When a robot vacuum's dust bin is shut, one seal under its lid has to keep air from leaking in and dust from passing round the filter, against 2,700 Pa. From the robot's middle (y aft), the bin's 1.6 mm rim starts at y 59.6 with a nose about 160 mm wide, steps out at y 79 to 236 mm, flares by 8° a side and ends on a 162.2 mm radius, with a 27.7 mm wide catch pocket cut in from y 145.5; the filter frame's 1.4 mm rim, 114 by 46 mm about y 85.6, is level with it. The frame's front is open at the top over about 97 mm, where the clean air leaves; a U-shaped foam gasket fills the 1.4 mm between frame and bin below and beside this opening, and the lid's seal has to close the U's top. The shut lid lies 1.4 mm above both rims, and its inner lip stands 4.8 mm in from the bin's edge. People open it every few days; 50,000 a year.

Both rims lie in one plane, so a single flat piece can seal the outside and also part the clean side from the dirty one. I cut it from foam sheet on a steel-rule die; a moulded rubber seal would need its own tool and more force on the lid's latches.

The sheet is 2 mm thick and the gap 1.4 mm, a squeeze of 30%, which takes up a slightly bowed lid. The webs are 4 mm wide. That covers the 1.6 mm rim with room for error and stays 0.8 mm clear of the lid's lip. Round the filter the band reaches 1.3 mm outside the frame's edge and 2.7 mm inside it, and along the front it merges with the outer band, so that it also bridges the gap between frame and bin and closes the top of the air's way out.

The outline skirts the catch pocket, so the catch can move freely. The gasket is glued to the lid and lifts away with it when the bin is emptied.

CAD program (build123d, mm):

```python
"""Lid gasket."""

import math
from build123d import *

THIN_COVE = 0.8
STEP_Y, STEP_X, TAPER = 79, 82, 8  # the shoulders; nose and flanks narrow forward by so many degrees, so that a drawer can't wedge
DRAWER_Y = 59.6
BIN_X = 118
DRAWER_R = 162.2
FILTER_X = 57
FILTER_Y = (62.6, 108.6)
LID_GASKET = (4, 2)
CATCH_POCKET = (13.85, 145.5)
TANK_Y = 58.3


def upright(face):
    return face if face.normal_at().Z > 0 else -face


def outline(corners, radius=0):
    face = upright(Face(Wire.make_polygon([(x, y, 0) for x, y in corners])))
    return face.fillet_2d(radius, face.vertices()) if radius else face


def oblong(x0, y0, x1, y1, radius=0):
    return outline([(x0, y0), (x1, y0), (x1, y1), (x0, y1)], radius)


def centred(w, h, radius=0, at=(0, 0)):
    return oblong(at[0] - w / 2, at[1] - h / 2, at[0] + w / 2, at[1] + h / 2, radius)


def disc(d, at=(0, 0)):
    return Face(Wire.make_circle(d / 2, Plane((*at, 0))))


def bay_outline(side, gap, rear, front=TANK_Y - 1, nose=STEP_X):
    """Nose, shoulders and flanks of a drawer, so much wider."""
    flared = lambda x, y: (x + gap + (y - STEP_Y) * math.tan(math.radians(TAPER)), y)
    half = [flared(nose, front), flared(nose, STEP_Y - gap), flared(side, STEP_Y - gap), flared(side, rear)]
    return outline([*half, *[(-x, y) for x, y in half[::-1]]])


def drawer_outline(side, front, nose, radius, t, corner=0.8):
    """A drawer's plan, so much narrower; the corners that lead the way in are round."""
    plan = bay_outline(side, -t, 180, front + t, nose)
    leading = [v for v in plan.vertices() if v.Y < STEP_Y - 5 or (v.Y < 170 and abs(v.X) > STEP_X + 10)]
    return (plan.fillet_2d(max(2.4 - t, corner), leading) & disc(2 * (radius - t))).face()


def bin_outline(t=0):
    plan = drawer_outline(BIN_X, DRAWER_Y, STEP_X, DRAWER_R, t, 1.4)
    return plan.fillet_2d(THIN_COVE + t, [v for v in plan.vertices() if math.dist((abs(v.X), v.Y), (STEP_X - t, STEP_Y + t)) < 1])


def catch_pocket(t, corner=0):
    return oblong(-CATCH_POCKET[0] - t, CATCH_POCKET[1] - t, CATCH_POCKET[0] + t, 175, corner)


FILTER_MID, FILTER_SIZE = (0, sum(FILTER_Y) / 2), (2 * FILTER_X, FILTER_Y[1] - FILTER_Y[0])


def filter_outline(t=0):
    return centred(FILTER_SIZE[0] + 2 * t, FILTER_SIZE[1] + 2 * t, max(2 + t, 1), FILTER_MID)


def lid_gasket_outline():
    """It lies on the bin's rim and on the filter frame's, and so parts the clean side from the dirty one."""
    web = LID_GASKET[0]
    return (bin_outline() - catch_pocket(0.1) - (bin_outline(web) - catch_pocket(web) - filter_outline(1.3)) - filter_outline(1.3 - web)).face()


with BuildPart() as gasket:
    extrude(lid_gasket_outline(), LID_GASKET[1], dir=(0, 0, 1))

result = gasket.part
```
